The nut in question clamps a micrometer head in its lug. The head's stem passes through a 9.5 mm bore and stands out 3.5 mm behind the lug, threaded M9 × 0.5. A collar on the far side takes the counter-pressure.

In use the spindle pushes the arm with 20 N, and the reaction tries to lift the stem's collar off the lug; the nut has to take this force, keep the collar seated and stop the stem turning when the thimble is worked. A moving arm comes to within 3.8 mm of the lug's rear face, and the table top is 7 mm above the stem's axis. There is no space for a socket, only for a tool from the side. It will be wiped with isopropanol. Yearly need: 500.

With 3.8 mm to the arm, the nut can be 3.5 mm long: seven turns of fine thread, flush with the stem's end and 0.3 mm clear.

A plain ring 11.5 mm in diameter overlaps the 9.5 mm bore by 1 mm all round, less a 0.3 mm chamfer, which is enough to bear on the lug. It also stays 1.25 mm below the table top.

Flats would take away from that narrow bearing face. Two opposite radial holes, 1.4 mm in diameter and 0.7 mm deep, take a hook spanner from the side instead. 0.55 mm of wall remains under each, so the tool cannot reach the thread.

The nut is turned and tapped from C360 brass, which cuts a clean fine thread, then the two holes are sunk flat with a 1.4 mm end mill. A 118° drill's point would run 0.42 mm deeper and leave only 0.13 mm over the thread. Nickel plating stands up to wiping; the thread is masked to keep its fit.

The part in CadQuery (millimetres):

```python
"""Stem nut."""

import cadquery as cq

EDGE = 0.3
NUT_D, NUT_L, NUT_THREAD = 11.5, 3.5, 9
SPANNER_HOLE_D, SPANNER_HOLE_DEPTH = 1.4, 0.7


def facing(direction, point):
    """Workplane on a face that looks along direction."""
    return cq.Workplane(cq.Plane(origin=point, xDir=(0, 1, 0), normal=direction))


nut = (
    cq.Workplane("XY")
    .circle(NUT_D / 2)
    .extrude(NUT_L)
    .edges("%CIRCLE")
    .chamfer(EDGE)
    .faces(">Z")
    .workplane()
    .hole(NUT_THREAD)
)
for s in (-1, 1):
    spanner_hole = (
        facing((s, 0, 0), (s * NUT_D / 2, 0, NUT_L / 2))
        .circle(SPANNER_HOLE_D / 2)
        .extrude(-SPANNER_HOLE_DEPTH)
    )
    nut = nut.cut(spanner_hole)

result = nut
```
